People must be able to watch a machine through its side guards without reaching in. Each pane closes a steel bay with an opening of 710 x 815 mm. From the bay's middle, four tabs with M6 threads stand at 333 mm left and right and 300 mm up and down; the pane lies against them under washers 18 mm wide. The hall varies from 5 to 40 °C. A pane may be knocked by passing trolleys or tools and must not splinter. The yearly need is 360.

Polycarbonate takes knocks that would crack acrylic, and 4 mm sheet is stiff enough to handle and screw down. It is routed with its protective film on, because laser cutting would brown the edges.

The pane grows more than the steel round it, by about 56 millionths per °C. Over 35 °C that is 1.6 mm on the long side. At 704 x 809 mm it has a gap of 3 mm all round.

The holes follow the same rule. The pane grows both ways at once, so the diagonal counts: between screws 896 mm apart the difference is 1.76 mm, or 0.88 at each end. Holes of 8 mm round M6 screws allow 1 mm, and the wide washers still cover them. The corners are rounded to 10 mm, which is safer in the hand.

The part in build123d (millimetres):

```python
"""Guard pane."""

from build123d import *

Z = Vector(0, 0, 1)
GUARD_TUBE = (50, 50, 2)
GUARD_ZS = (465, 2245)
GUARD_PITCH = 760
GUARD_H = GUARD_ZS[1] - GUARD_ZS[0]
BAY = (GUARD_PITCH - GUARD_TUBE[0], (GUARD_H - 3 * GUARD_TUBE[1]) / 2)
GUARD_PANE, GUARD_PANE_R, PANE_HOLE = (BAY[0] - 6, BAY[1] - 6, 4), 10, 8  # gaps and holes leave the polycarbonate room to grow
PANE_SCREW_IN = 22
PANE_SCREW_Z = 300
CUT, STANDING = Mode.SUBTRACT, (Align.CENTER, Align.CENTER, Align.MIN)


def grid(us, vs):
    return [(u, v) for u in us for v in vs]


def both(size):
    return (-size, size)


def facing(spot, way):
    return Plane(spot, z_dir=way).location


def bosses(d, length, way, spots, mode=Mode.ADD):
    with Locations(*[facing(spot, way) for spot in spots]):
        Cylinder(d / 2, length, align=STANDING, mode=mode)


def holes(d, depth, way, spots):
    bosses(d, depth, way, spots, CUT)


def plate(size, radius=3, middle=(0, 0)):
    with BuildSketch() as sketch:
        with Locations(middle):
            RectangleRounded(size[0], size[1], radius)
    return sketch.sketch


PANE_SCREWS = grid(both(BAY[0] / 2 - PANE_SCREW_IN), both(PANE_SCREW_Z))
size = GUARD_PANE
d = PANE_HOLE
spots = PANE_SCREWS
radius = GUARD_PANE_R

with BuildPart() as part:
    extrude(plate(size, radius), size[2])
    if d:
        holes(d, size[2], Z, [(x, y, 0) for x, y in spots])

result = part.part
```
